A relay board on a line robot sits about 100 mm above a ground wire that carries mains-frequency induced current. We want something between the two that weakens the magnetic field at the board. It lies on a 2 mm aluminium shelf, under the board's 15 mm standoffs.

Take the board's centre as the datum, x toward the tail and y toward the far side. The board is 140 x 110 mm. M3 screws come up through the shelf at x ±65 with y -50 and 4, and at x -32, 0 and 32 with y 44. Free room on the shelf reaches x -80 to 77 and y -75 to 61, and the standoffs allow for 1 mm of height.

It carries only the board, under 0.5 kg, and should stay below 200 g. Outdoors, fair weather. Five a year.

The aluminium shelf isn't magnetic, so it can't draw a steady or slow field away; mild steel can. DC01 sheet is soft, cheap and easy to laser cut, which suits five flat pieces a year.

The plate is 148 x 118 mm, 4 mm larger than the board on every side, so the board's edge isn't the shield's edge too. That still leaves 2 mm to the nearest limit, on the far side. At the 1 mm that the standoffs allow it weighs 14.8 × 11.8 × 0.1 × 7.85 = 137 g. How much field such a sheet keeps out has to be measured on a live line.

Seven 3.4 mm holes pass the M3 screws, so the standoffs clamp the plate to the shelf and it needs no fixings of its own. The corners have a 2 mm radius and the cut edges are broken, because paint is thin on a sharp edge and bare steel would rust there.

CAD program (OpenSCAD, mm):

```openscad
// Shield plate. Soft steel between the wire and the relay board.

$fn = 96;

eps = 0.01;
SIDES = [-1, 1];
CLEAR = 3.4;  // M3
BOARD = [140, 110];
BOARD_HOLES = [for (sx = SIDES, y = [-50, 4]) [sx * (BOARD[0] / 2 - 5), y]];
BOARD_RESTS = [for (k = [-1, 0, 1]) [k * 32, 44]];  // under the row of terminals
SHIELD_T = 1;
SHIELD_RIM = 4;
PLATE_R = 2;
SHIELD_HOLES = concat(BOARD_HOLES, BOARD_RESTS);

// Holes through a piece that lies between z = 0 and z = thick.
module through(points, thick, d) {
    for (p = points)
        translate([p[0], p[1], -eps])
            cylinder(d = d, h = thick + 2 * eps);
}

module rectangle_rounded(x, y, r) {
    offset(r = r)
        square([x - 2 * r, y - 2 * r], center = true);
}

difference() {
    linear_extrude(height = SHIELD_T)
        rectangle_rounded(BOARD[0] + 2 * SHIELD_RIM, BOARD[1] + 2 * SHIELD_RIM, PLATE_R);
    through(SHIELD_HOLES, SHIELD_T, CLEAR);
}
```
